Below each dosing pump, a front closes the housing and carries two preset counters. Two pumps a machine make 80 a year.

Datum: middle of the front's lower edge, on the deck. The housing's side sheets stand 313 apart. The pump's base plate lies 83 up and has a 5.5 mm hole over the middle, 5 mm ahead of two bearers. The bearers' ends, 15 wide at ±149, stop the front from behind, and the side sheets end 10 mm ahead of them.

The counters sit at ±56, 42 up. Their bodies are 45 mm square, with corners rounded to 3 mm, and 70 deep, their bezels 48 mm, and their catches spring out 10 mm behind the bezel.

The only load is fingers on the keys. It is wiped with damp cloths and is in full view.

The counters' catches and the side sheets both ask for a front 10 mm thick. Flat bar in 6061-T6 gives that directly; folded sheet would need packing behind each counter.

It measures 312 × 83, with 0.5 of play to each side sheet. Deck, bearers and side sheets already hold it in place, so one M5 screw through the base plate is enough. Its thread goes 13 deep into the top edge, with 2.5 mm of metal on either side, and lies in the 66 mm web between the cut-outs.

The cut-outs are 45.5 square. Their 2 mm corner radius lets a 4 mm cutter go through the full thickness, and the bezels hide the corners. It is painted, as it faces the operator.

The model, in build123d:

```python
"""Pump face."""

from build123d import *

RIGHT = (1, 0, 0)
BACK = (0, 1, 0)
DOWN = (0, 0, -1)
CUT = Mode.SUBTRACT
PITCH = {3: 0.5, 4: 0.7, 5: 0.8, 6: 1, 8: 1.25, 10: 1.5, 12: 1.75, 20: 2.5}
G38 = 16.66
TAP_DRILL = {3: 2.5, 4: 3.3, 5: 4.2, 6: 5, 8: 6.8, 10: 8.5, 12: 10.2, G38: 15.25}
SHEET = 1.5


def grid(xs, ys, z=0):
    return [(x, y, z) for x in xs for y in ys]


def pair(size):
    return (-size / 2, size / 2)


DECK_Z = 775
PUMP_Z = 933
BASE_W = 316
PUMP_PLATE_Z, PUMP_PLATE_T, SKIRT_PLAY = -65, 10, 0.5
BASE_H = PUMP_Z + PUMP_PLATE_Z - DECK_Z
BEARER_H = BASE_H - PUMP_PLATE_T
METERS, METER_CUTOUT = grid(pair(112), [42]), 45.5  # meter 48


def span(size):
    return sorted(size) if isinstance(size, tuple) else pair(size)


def outline(corners, plane=Plane.XY):
    """A sketch through corners (u, v) or (u, v, radius)."""
    with BuildSketch() as sketch:
        Polygon(*[c[:2] for c in corners], align=None)
        for u, v, radius in (c for c in corners if len(c) > 2 and c[2]):
            fillet(sketch.vertices().sort_by_distance((u, v, 0))[0], radius)
    return plane * sketch.sketch


def prism(corners, depth, plane=Plane.XY, mode=Mode.ADD):
    low, high = span(depth)
    extrude(outline(corners, plane.offset(low)), high - low, dir=plane.z_dir, mode=mode)


def block(x, y, z, r=0, mode=Mode.ADD, plane=Plane.XY):
    """A box; each size is a width about zero or a (from, to) pair, r rounds the upright edges."""
    (x0, x1), (y0, y1) = span(x), span(y)
    prism([(x0, y0, r), (x1, y0, r), (x1, y1, r), (x0, y1, r)], z, plane, mode)


def facing(point, way):
    return Plane(origin=point, z_dir=way).location


def rounds(d, points, way, length, mode=Mode.ADD):
    with Locations(*[facing(p, way) for p in points]):
        Cylinder(d / 2, length, align=(Align.CENTER, Align.CENTER, Align.MIN), mode=mode)


def holes(d, points, way, depth):
    rounds(d, points, way, depth, CUT)


def tapped(m, points, way, depth):
    """Blind threads, drilled three pitches deeper."""
    holes(m, points, way, depth)
    holes(TAP_DRILL[m], points, way, depth + 3 * PITCH[m])


with BuildPart() as part:
    block(PUMP_PLATE_T, BASE_W - 2 * (SHEET + SKIRT_PLAY), (0, BEARER_H))
    for y, z, _ in METERS:
        block(METER_CUTOUT, METER_CUTOUT, PUMP_PLATE_T, 2, CUT, Plane((0, y, z), x_dir=BACK, z_dir=RIGHT))
    tapped(5, [(0, 0, BEARER_H)], DOWN, 13)

result = part.part
```
